- Holds the servo that moves the control surface on a UAV's slim tail panel; there is one in each of the two panels.
- Datum: x along the panel from its boom, y aft from its leading edge, z from its middle plane.
- Panel: 16 thick at most, two skins of 0.5 that may be cut through.
- Inside run a foam nose ending at y = 14, a carbon spar 8 square at y = 36, and a wooden strip whose front face is at y = 115.
- Servo: case 40 × 20 × 38, screw holes on 48 × 10 in lugs 2.5 thick, for tapping screws 2.9 × 9.5, centred at x = 418, y = 62, its shaft square to the panel. It enters from the panel's outer side, which is -z in the left panel and +z in the right.
- Its 3 mm lead, with a plug of 10 × 25 × 7.5, comes along y = 100.
- Stall torque 2.9 N·m; rod force 116 N.
- 40 a year.

The servo is thicker than the panel, so it has to stand through both skins, and its 2.9 N·m must reach the spars and not the thin sheet. One printed piece does both. PA12 takes tapping screws, and powder printing allows the pockets.

A block 63 mm long ends in two ribs of its own, 3 mm thick. They are threaded on the carbon spar through 8.2 mm square holes and reach from the foam nose to the wooden strip, so both take the torque.

Seats stand 8.5 mm to each side of the middle plane, just proud of the skins. Having one on each face lets the same piece serve both panels. The bay is 41 × 21 mm, with 2.3 mm pilot holes right through.

Behind the bay an opening 8.5 mm high leaves room for the plug, which can be drawn out through the bay, and a notch at the case's end leads the cable in. The screw at x = 442, y = 67 crosses the cable's channel, which is 5 mm high: at its full 9.5 mm its point would stand 1 mm into the channel and could chafe the cable. That screw, and any that replaces it, is therefore cut to 8 mm before it is fitted, and ends 0.5 mm short of the channel.

The model, in CadQuery:

```python
"""Tail servo mount. It stands through both skins, on two ribs of its own that reach both spars. The servo's plug lies in the room behind it and comes out through the bay."""

from math import cos, pi, radians, tan
import cadquery as cq

BOND = 0.15  # glue line
TAB_PLAY = 0.2
HINGE_GAP = 1.2
RIB_T = 3
WALL_DRAFT = 5
TAIL_FIXED, TAIL_T, TAIL_SKIN = 125, 16, 0.5
RUDDER, RUDDER_T, RUDDER_SPAR = 42, 9.5, (8, 8)  # the control surface's chord and thickness, and the section of the wooden strip, or hinge spar
TAIL_SERVO, TAIL_SEAT, TAIL_WINDOW = (418, 62), 8.5, (57, 24)
TAIL_SPAR = 8
TAIL_SPAR_Y = 36
TAIL_LEAD_Y = 100
TAIL_NOSE = 14
SERVO_HOLES = (48, 10)
SERVO_BAY = (41, 21)
PILOT = 2.3
LEAD_PLUG = (10, 25, 7.5)
LEAD = 3
FOIL_STEPS = [k / 18 for k in range(19)]


def naca_half(u):
    """Half the thickness of a four-digit section of unit chord and unit thickness."""
    return 5 * (0.2969 * u**0.5 - 0.126 * u - 0.3516 * u**2 + 0.2843 * u**3 - 0.1015 * u**4)


def under(curve, t, inset):
    """The point inset under a section's upper curve."""
    along = (curve(t + 1e-4) - curve(max(t - 1e-4, 0))).normalized() if t else cq.Vector(0, 1, 0)
    return curve(t) + cq.Vector(along.y, -along.x, 0) * inset


TAIL_HINGE_SPAR_Y = TAIL_FIXED - HINGE_GAP - TAIL_SKIN - BOND - RUDDER_SPAR[0] / 2


def tail_curve(t):
    chord, run = TAIL_FIXED + RUDDER, 1 - cos(pi * t / 2)
    blend = RUDDER_T / 2 - TAIL_T * naca_half(TAIL_FIXED / chord)
    return cq.Vector((TAIL_FIXED - HINGE_GAP) * run, TAIL_T * naca_half(TAIL_FIXED * run / chord) + blend * run**3, 0)


def tail_section(inset=0.0):
    """The upper half of the fixed part of a tail panel: its curve's points, in y and z, and its foot."""
    upper = [under(tail_curve, t, inset).toTuple()[:2] for t in FOIL_STEPS]
    foot = TAIL_FIXED - HINGE_GAP - inset
    upper[-1] = (foot - upper[-1][1] * tan(radians(WALL_DRAFT)), upper[-1][1])
    return upper, (foot, 0)


MOUNT_X = [TAIL_SERVO[0] + s * (TAIL_WINDOW[0] / 2 + 3) for s in (-1, 1)]
TAIL_BOX = (TAIL_NOSE + BOND, TAIL_HINGE_SPAR_Y - RUDDER_SPAR[0] / 2 - 0.05)  # from the nose core to the hinge spar


def tail_inside(start, end, left, width):
    """The room inside the skins, between two stations, as a solid that runs along x from left."""
    upper, foot = tail_section(TAIL_SKIN + BOND)
    room = cq.Workplane("XY", origin=(left + width / 2, (start + end) / 2, 0)).box(width + 2, end - start, 4 * TAIL_T)
    return (
        cq.Workplane("YZ", origin=(left, 0, 0))
        .spline(upper, parameters=FOIL_STEPS)
        .lineTo(*foot)
        .close()
        .extrude(width)
        .intersect(room)
        .mirror("XY", union=True)
    )


def tail_rib(left):
    """It is threaded on the spar and bears on the hinge spar; the lead, with its plugs on, is laid into its notch before the skin closes it."""
    plane = cq.Workplane("YZ", origin=(left, 0, 0))
    spar = plane.center(TAIL_SPAR_Y, 0).rect(TAIL_SPAR + TAB_PLAY, TAIL_SPAR + TAB_PLAY).extrude(RIB_T)
    notch = (
        cq.Workplane("YZ", origin=(left, 0, 0))
        .center(TAIL_LEAD_Y, TAIL_T / 2)
        .slot2D(TAIL_T + LEAD + 1, LEAD + 1, 90)
        .extrude(RIB_T)
    )
    return tail_inside(*TAIL_BOX, left, RIB_T).cut(spar).cut(notch)


(x, y), bay_end = TAIL_SERVO, TAIL_SERVO[0] + SERVO_BAY[0] / 2
mount = tail_inside(y - TAIL_WINDOW[1] / 2 - 3, y + TAIL_WINDOW[1] / 2 + 3, MOUNT_X[0], MOUNT_X[1] - MOUNT_X[0])
for start in (MOUNT_X[0], MOUNT_X[1] - RIB_T):
    mount = mount.union(tail_rib(start))

seat = cq.Workplane("XY", origin=(x, y, 0)).box(*TAIL_WINDOW, 2 * TAIL_SEAT).edges("|Z").fillet(3)
bay = cq.Workplane("XY", origin=(x, y, 0)).box(*SERVO_BAY, 30)
pilots = cq.Workplane("XY", origin=(x, y, 0)).rarray(*SERVO_HOLES, 2, 2).circle(PILOT / 2).extrude(15, both=True)
plug_room = cq.Workplane("XY", origin=(x, y, 0)).box(*SERVO_BAY, LEAD_PLUG[2] + 1, centered=(True, False, True))
mount = mount.union(seat).cut(bay).cut(pilots).cut(plug_room)

# the lead's way in from the case's end; the servo screw that crosses it is cut to 8
lead_in = cq.Workplane("XY", origin=(bay_end, y - LEAD / 2 - 0.5, 0))
mount = mount.cut(lead_in.box(2 * LEAD + 2, LEAD + 1, 30, centered=(True, False, True), combine=False))
mount = mount.cut(lead_in.box(2 * LEAD + 2, SERVO_BAY[1], LEAD + 2, centered=(True, False, True), combine=False))

result = mount
```
